The wrist cuff of an arm exoskeleton hangs on a bar load cell, and this part holds the cell's fixed end on the forearm link. It slides along the link to suit the wearer. Datum: the elbow's axis on the link's outer face, x to the wrist, at mid-travel.

- Link: 29 mm wide, with a 3.4 mm slot on its middle. Slide ±20 mm, clamped by one screw from beneath at x = 122.
- Load cell: 12.7 mm square, x = 130 to 210, centred on y = 0, its middle at z = 11.85. M5 threads along y at x = 135 and 150. It measures by bending along y, so nothing may touch it beyond its fixed end.
- A printed cover is held by M3 screws from beneath at (126, ±19.5), seated at z = 4.5.
- At the cuff, on the limb's axis at x = 197.5, z = -44: 25 N along y or z.
- 150 a year.

The cuff's whole load passes through this part, from the cell's side down to the link, so it is milled from one piece of aluminium: a 4.5 mm base on the link and a 6 mm wall beside the cell.

The wall takes the cell's side with two M5 screws through 5.5 mm holes. The base passes 1 mm under the cell, so the bar touches nothing but the wall.

One clamp screw can't stop rotation. Two 3 mm pins, pressed in 20 mm apart, run in the link's slot instead. A 25 N push along y, 75.5 mm from the screw, loads them with a couple of 25 x 75.5 / 20 = 94 N, and the front one with about 12 N more. The M3 thread sits midway between them. As the push acts 44 mm beneath the link's outer face, it also rolls the base over the link's edge, and the screw holds 25 x 44 / 14.5 = 76 N. When the cuff is pushed outward, along +z, the base tips on its rear end and the screw holds 25 x 90.5 / 15 = 151 N, which it carries easily.

Two ears reach out to the cover's screws at ±19.5 mm, so their heads pass beside the 29 mm link at any setting.

CAD program (CadQuery, mm):

```python
"""Sensor carrier. Two pins guide it in the link's slot; the wall takes the load cell's fixed end."""

import cadquery as cq

CLEAR = {3: 3.4, 4: 4.5, 5: 5.5}
DOWEL_PRESS = 0.02
SENSOR_SIDE = 12.7
SENSOR_FIXED = (135, 150)
CARRIER_T, CARRIER_WALL, CARRIER_X = 4.5, 6, (107, 129, 156)
SENSOR_Z = CARRIER_T + 1 + SENSOR_SIDE / 2
CARRIER_PINS, CARRIER_SCREW, FORE_SCREWS = (112, 132), 122, [(126, -19.5), (126, 19.5)]


def both_sides(half):
    """Corners on the +y side, and their mirror images."""
    return [*half, *[(x, -y) for x, y in half[::-1]]]


CARRIER_FACE = -SENSOR_SIDE / 2 - CARRIER_WALL


def carrier_plan():
    start, _, end = CARRIER_X
    x, y = FORE_SCREWS[1]
    corners = [(start, 9, 3), (x - 3, y + 4, 5), (x + 5, y + 4, 4), (x + 10, -CARRIER_FACE, 6), (end, -CARRIER_FACE, 1)]
    plan = cq.Workplane("XY").polyline(both_sides([c[:2] for c in corners])).close().extrude(CARRIER_T)
    for cx, cy, radius in corners:
        corner_pair = cq.selectors.BoxSelector((cx - 0.1, -cy - 0.1, 0), (cx + 0.1, cy + 0.1, CARRIER_T))
        plan = plan.edges("|Z").edges(corner_pair).fillet(radius)
    return plan


def carrier_wall():
    return (
        cq.Workplane("XY", origin=(CARRIER_X[1], CARRIER_FACE, 0))
        .box(CARRIER_X[2] - CARRIER_X[1], CARRIER_WALL, SENSOR_Z + SENSOR_SIDE / 2, centered=False)
        .edges("|Z")
        .fillet(1)
        .faces("<Y")
        .workplane(origin=(0, 0, 0))
        .pushPoints([(x, SENSOR_Z) for x in SENSOR_FIXED])
        .hole(CLEAR[5])
    )


carrier = (
    carrier_plan()
    .faces(">Z")
    .workplane(origin=(0, 0, 0))
    .tag("top")
    .pushPoints([(x, 0) for x in CARRIER_PINS])
    .hole(3 - DOWEL_PRESS)
    .workplaneFromTagged("top")
    .pushPoints([(CARRIER_SCREW, 0)])
    .hole(3)
    .workplaneFromTagged("top")
    .pushPoints(FORE_SCREWS)
    .hole(CLEAR[3])
    .union(carrier_wall())
)

result = carrier
```
